- Guides a sprung pin onto the gate of a thyristor, and insulates it from the cathode parts around it. Heights are from the gate's face.
- Passes down a 6.5 mm hole in cathode disc and strap (z = 0 to 3.45), then a 5 mm hole in a foil washer (z = 3.45 to 3.65). It goes in from above, out of sight.
- Pin: 1.2 mm shank, 2.1 long, under a head 2.7 x 0.5. Its tip rests on the gate at z = 0. Until the stack is built, the pin must not fall out.
- Coil spring on the head: 2.8 mm outside, about 1 N.
- A contact plate closes the top at z = 5.3, under a cap with a 4.95 mm bore and a skirt 1.2 deep. The cap is glued over the cup's rim and seats in the pressure piece above, so the cup hangs from it.
- The silicon must not be touched by anything but the pin. Up to 125 °C. One a module, 10,000 a year.

Blind entry and a fragile chip set the outside. The cup is 4.8 mm across at its rim and tapers by 1° a side to its foot, where a 0.3 mm chamfer leads it into the holes. It is 4.7 mm long, so its foot stays 0.6 mm clear of the silicon.

Inside, a 3 mm bore guides the spring and the pin's head. The floor is 0.8 mm thick with a 1.5 mm hole: the shank passes, the head doesn't, so the pin stays in during handling. On the gate the head is lifted 0.7 mm off the floor, and the spring's whole force reaches the contact.

The wall is a little over 0.8 mm, enough to fill in the mould and ample for gate voltage. Glass-filled PBT keeps its shape at 125 °C. One core pin forms bore and hole together, and the bore's draft opens toward the rim.

The part in FreeCAD (millimetres):

```python
"""Contact cup, rim up. Z = 0 is its foot, 0.6 above the gate's face."""

from math import radians, tan

import FreeCAD as App
import Part
from FreeCAD import Vector

DRAFT = 0.5
CUP_D = 4.8
CUP_BORE = 3
CUP_H = 4.7
CUP_LEAD = 0.3
THIN = 0.8
PIN_HOLE = 1.5

cup = Part.makeCone(CUP_D / 2 - CUP_H * tan(radians(1)), CUP_D / 2, CUP_H)
bottom_edge = [e for e in cup.Edges if abs(e.CenterOfMass.z) < 0.01]
cup = cup.makeChamfer(CUP_LEAD, bottom_edge)

bore = Part.makeCone(CUP_BORE / 2, CUP_BORE / 2 + CUP_H * tan(radians(DRAFT)), CUP_H, Vector(0, 0, THIN))
cup = cup.cut(bore)
cup = cup.cut(Part.makeCylinder(PIN_HOLE / 2, CUP_H))

result = cup
Part.show(result)
```
